This part carries a 0.6 kg camcorder into a tubular diving housing and out again, by hand. We build ten a year.

All depths count from the hull's front end, heights from its axis. Two rails run from 20 to 200 mm, with inner faces 26 mm either side of the middle. Their grooves are 6.6 mm high, centred 45 mm below the axis, with floors 30.3 mm out; at the front they open 3 mm lower and 1.2 mm higher, both at 1 in 4. The tray should find them when held 5 mm low or 4 mm high. A 4 mm spring ball stands in each groove at 110 mm.

The camcorder's base is 38 mm below the axis, with a 1/4-20 thread at 95 mm and a hole for a 5 mm pin at 81. Its rear end is at 196 mm, and it overhangs the rails, whose tops are 39 mm below the axis. Behind the rails there is free room for the tray up to 217 mm. The camera screw has a 12 x 3 mm head and a 10 mm shank; 4.5 mm should enter the camcorder. The closed window's inner face lies at 9.5 mm, and presses on two rubber buffers 3 mm thick. A 2.5 mm cord is the handle. Dry inside.

One milled PVC plate, 60 x 203 x 10 mm, does it; the load is only 6 N.

- The sides are cut down to tongues 6 mm thick, which leaves 0.3 mm of play in the grooves. The cut stops 8 mm short of the front. The full-thickness horns left there meet the rails' ends, so the tray starts at 12 mm and the window squeezes the buffers by 0.5.
- The rear edge tapers at 1 in 4 to 1.5 mm thick. With the grooves' flare the tray enters up to 5 mm low or 4 high, with the camcorder on it too. For that it runs on to 215 mm, 19 behind the camcorder and 2 short of the end of the free room. The tapers bring it to within 0.6 mm of its height before the camcorder reaches the rails, which it must clear by its 1 mm. A tray that ends with the rails, at 200 mm, is only 4 mm in by then, and if it is held more than 1 mm low, the camcorder butts against the rails' ends.
- A half-round notch of 3 mm in each edge takes the ball.
- The 6.6 mm screw hole has a counterbore 4.5 mm deep from below. It hides the head, and leaves 5.5 mm of floor, so 4.5 mm of the shank enters the camcorder. A 5 mm hole takes the locating pin.
- A notch 46 mm wide gives fingers room at the cord, whose ends are glued into two 12 mm deep holes.

The part in CadQuery (millimetres):

```python
"""Tray. Lies flat: Y aft from its front edge, which is 12 mm inside the hull's front end, and Z up from its underside, 48 mm below the hull's axis.
The horns in front stop on the rails, and the window presses them there through two buffers."""

import cadquery as cq

NOTCH_D = 3
RAIL_Z = 20
RAIL_L = 180
RAIL_MIDDLE = RAIL_Z + RAIL_L / 2
TRAY_W = 60
TRAY_T = 10
TRAY_Z = 12
TRAY_L = 203  # runs on 19 behind the camcorder, so that the tapers lift the tray before the camcorder reaches the rails
TONGUE_T = 6
TRAY_LAND, TRAY_NOTCH_W, TRAY_NOTCH_L, TRAY_NOTCH_R, REBATE_R = 46, 46, 14, 4, 2.5
RAMP = 4
TAPER_LOW = 2
TAPER_HIGH = 2.5
PULL_HOLE = 2.6
PULL_X = 17
PULL_DEPTH = 12
TRIPOD_Z = 95
TRIPOD_HOLE = 6.6
TRIPOD_BORE = 13
TRIPOD_BORE_L = 4.5
INDEX_PIN = 5
INDEX_AHEAD = 14


def tray_blank():
    notch = cq.Workplane("XY").rect(TRAY_NOTCH_W, 2 * TRAY_NOTCH_L).extrude(TRAY_T)
    return (
        cq.Workplane("XY")
        .box(TRAY_W, TRAY_L, TRAY_T, centered=(True, False, False))
        .cut(notch)
        .edges("|Z and (not <Y) and (not >Y)").fillet(TRAY_NOTCH_R)
        .edges("|Z and <Y").fillet(1)
        .edges("|Z and >Y").fillet(5)
    )


rebates = (
    cq.Workplane("XY", origin=(0, 0, TONGUE_T))
    .pushPoints([(side * (TRAY_LAND + TRAY_W) / 2, RAIL_Z - TRAY_Z + TRAY_L) for side in (1, -1)])
    .rect(TRAY_W, 2 * TRAY_L)
    .extrude(TRAY_T)
    .edges("|Z").fillet(REBATE_R)
)
tray = tray_blank().cut(rebates)

for face, tip in ((0, TAPER_LOW), (TRAY_T, TONGUE_T - TAPER_HIGH)):
    taper = (
        cq.Workplane("YZ")
        .polyline([(TRAY_L - RAMP * abs(tip - face), face), (TRAY_L, face), (TRAY_L, tip)])
        .close()
        .extrude(TRAY_W, both=True)
    )
    tray = tray.cut(taper)

for d, depth, at in (
    (NOTCH_D, TRAY_T, [(side * TRAY_W / 2, RAIL_MIDDLE - TRAY_Z) for side in (1, -1)]),
    (TRIPOD_HOLE, TRAY_T, [(0, TRIPOD_Z - TRAY_Z)]),
    (TRIPOD_BORE, TRIPOD_BORE_L, [(0, TRIPOD_Z - TRAY_Z)]),
    (INDEX_PIN, TRAY_T, [(0, TRIPOD_Z - INDEX_AHEAD - TRAY_Z)]),
):
    tray = tray.cut(cq.Workplane("XY").pushPoints(at).circle(d / 2).extrude(depth))

pull_holes = (
    cq.Workplane("XZ", origin=(0, TRAY_NOTCH_L, 0))
    .pushPoints([(PULL_X, TRAY_T / 2), (-PULL_X, TRAY_T / 2)])
    .circle(PULL_HOLE / 2)
    .extrude(-PULL_DEPTH)
)

result = tray.cut(pull_holes)
```
